Hold a starter battery down on the sloping floor of a mower's tail, 60 times a year.

The battery is 197 mm wide, 170 mm high and 165 mm from front to back, and weighs 13.5 kg. Its upper edges are rounded to 4 mm. Counting from the centre of its base:
- The floor has two 9 mm holes, 128 mm to the left and right.
- The tail's side walls stand 185 mm to each side.
- The terminals are 16 mm round, 10 mm high, 55 mm to the rear and 75 mm to each side. Nothing metal may come near them.

Bars on the floor already stop the battery from sliding forward or back. The machine tilts up to 40 degrees, and jolts may throw the battery off the floor at 3 g. It must come off with a spanner.

A single hoop over the battery's middle holds it down and sideways at once. It is bent from 30 x 3 flat bar in S235, which needs only cutting to length and two drilled holes.

The hoop touches the top and leaves 0.3 mm at each side. Its inner bends have a 4 mm radius, to match the battery's edges. Being 30 mm wide, it passes 32 mm ahead of the terminals. The feet run out to 144 mm, with 9 mm holes at 128 mm for M8 bolts, where a socket has room beside the upright.

At 3 g the battery pulls with 400 N, 200 N a side. The bolt stands 26 mm outside the upright, and its hole leaves 21 mm of the foot's width: 200 x 26 / 31.5 = 165 MPa, under the yield of 235.

The model, in build123d:

```python
"""Battery strap."""

from build123d import *

SIDES = (-1, 1)  # left, right
BATTERY_SIZE = (165, 197, 170)
STRAP_T = 3
STRAP_BOLT_Y = 128
BATTERY_STRAP_W = 30
STRAP_BEND = 5.5
METRIC = {3: (5.5, 2, 2.4, 0.5, 3.4), 4: (7, 2.8, 3.2, 0.7, 4.5), 5: (8, 3.5, 4.7, 0.8, 5.5), 6: (10, 4, 5.2, 1, 6.6), 8: (13, 5.3, 6.8, 1.25, 9),
          10: (16, 6.4, 8.4, 1.5, 11), 12: (18, 7.5, 10.8, 1.75, 13), 16: (24, 10, 14.8, 2, 17.5)}
Y = Vector(0, 1, 0)
Z = Vector(0, 0, 1)
DOWN = (Align.CENTER, Align.CENTER, Align.MAX)


def both_ways(*half):
    """The corners of an outline that is symmetric about its second axis."""
    return [*half, *[(-p[0], *p[1:]) for p in half[::-1]]]


def clear(thread):
    return METRIC[thread][4]


def bore(d, depth, *places):
    """Holes that run down the -z of their places."""
    with Locations(*places):
        Cylinder(d / 2, depth, align=DOWN, mode=Mode.SUBTRACT)


def battery_strap_path():
    half, low = BATTERY_SIZE[1] / 2 + 0.3 + STRAP_T / 2, STRAP_T / 2
    return [Vector(0, y, z) for y, z in both_ways((-STRAP_BOLT_Y - 16, low), (-half, low), (-half, BATTERY_SIZE[2] + low))]


path = battery_strap_path()
with BuildPart() as strap:
    with BuildLine() as line:
        FilletPolyline(*path, radius=STRAP_BEND)
    with BuildSketch(Plane(path[0], Z, Y)):
        Rectangle(STRAP_T, BATTERY_STRAP_W)
    sweep(path=line.wire())
    bore(clear(8), STRAP_T, *[(0, s * STRAP_BOLT_Y, STRAP_T) for s in SIDES])

result = strap.part
```
